This is the upper skin of the left tail panel on a survey drone, 60 a year. It gives the panel its shape and carries air load into ribs and end fittings.

From the root's leading edge, x runs aft and s outboard. The panel runs from s 0 to 424. The leading edge moves aft 0.25 mm per mm of s, and the trailing edge stays at x 293. With chord c and share t of the chord, the height over the chord plane is c√t(1 − t)(0.14 + 0.03(1 − t)) + 1.2t.

A lower skin meets it at the leading edge, on the chord plane. A rudder with a round nose of 8.8 mm radius turns about x 217 along the whole panel and needs its gap covered. Rigid foam, 2 mm thick, will be bonded inside.

The panel sees 55 N at 100 km/h, sun, rain, and -10 to 60 °C. It sits far aft, so every gram counts.

Foam behind the skin supplies the stiffness, so the skin itself can be very thin. I use ASA with a 0.3 mm wall, about 22 g; 1 mm would weigh over 70 g. ASA stands sun and weather, and coloured sheet saves painting.

The shape is a shallow, open shell with straight lines from root to tip. It releases from a female forming tool without undercuts, and the tool's face gives the outer surface its accuracy. A mould for injection could not fill such a wall and would not pay at this volume.

A router trims the edges. The leading rim stops 0.09 mm above the chord plane, this skin's half of the glue line. At the back the skin ends 4 mm ahead of the hinge, so it overhangs the rudder's nose and covers the gap, with 2.6 mm to spare at the root and 1.6 at the tip. The outer end stops 0.12 mm short, for glue against the tip.

The model, in CadQuery:

```python
"""Left tail top skin.

The root's leading edge is at x 1498, y -114, z 0. x runs aft, s runs towards -y, and z is the height over the chord plane.
"""

import math
import cadquery as cq

UPPER, LOWER = 1, -1
BOND = 0.12  # epoxy line between a skin and what it covers
CLOSING = 0.09  # each half's share of the bond line between two halves
TAIL_ROOT_Y, TAIL_TIP_Y = 114, 538
PLANFORM = (TAIL_ROOT_Y, 1498, 1791, 0.25, 0)  # at a station: y, leading edge, trailing edge; then the sweep of both, mm a mm
AEROFOIL = (0.14, 0.03, 1)  # each face is sqrt(t) (1 - t) (a + b (1 - t) ^ n) of the chord: a, b, n
SKIN = 0.3  # wall of the outer panels, tail and control surfaces
EDGE = 1.2  # half the trailing edge
SURFACE_CHORD = 76
SHROUD = 4


def chord_ends(y):
    y0, lead, trail, lead_sweep, trail_sweep = PLANFORM
    return lead + lead_sweep * (y - y0), trail + trail_sweep * (y - y0)


def ordinate(face, t, chord):
    a, b, n = AEROFOIL
    return face * (chord * math.sqrt(t) * (1 - t) * (a + b * (1 - t) ** n) + t * EDGE)


def aerofoil(y, wall=0.0):
    """The section at y, so far under the skin."""
    lead, trail = chord_ends(y)
    chord, count, curves = trail - lead, 16, []
    for face in (UPPER, LOWER):
        points = [cq.Vector(lead + wall, -y, 0)]
        for k in range(1, count + 1):
            t = (k / count) ** 2
            z = ordinate(face, t, chord)
            normal = cq.Vector(ordinate(face, t - 1e-5, chord) - z, 0, 1e-5 * chord).normalized() * face
            points.append(cq.Vector(lead + t * chord - wall * (t == 1), -y, z) - normal * wall)
        tangents = [cq.Vector(0, 0, points[1].z), (points[-1] - points[-2]) * 1.5 - (points[-2] - points[-3]) * 0.5]
        curves.append(cq.Edge.makeSpline(points, tangents, parameters=list(range(count + 1)), scale=False))
    upper, lower = curves
    return cq.Wire.assembleEdges([upper, cq.Edge.makeLine(upper.endPoint(), lower.endPoint()), lower])


def panel(wall, y0, y1):
    """The body of a tail panel between two stations, so far under its skin."""
    return cq.Workplane(obj=cq.Solid.makeLoft([aerofoil(y, wall) for y in (y0, y1)], True))


y0, y1 = TAIL_ROOT_Y, TAIL_TIP_Y - BOND
aft = chord_ends(y0)[1] - SURFACE_CHORD - SHROUD  # the skin ends ahead of the control surface

block = cq.Workplane("XY").box(aft, y1 - y0, 60 - CLOSING, centered=False).translate((0, -y1, CLOSING))

result = (
    panel(0, y0 - 30, y1 + 30)
    .intersect(block)
    .cut(panel(SKIN, y0 - 30 - SKIN, y1 + 30 + SKIN))
)
```
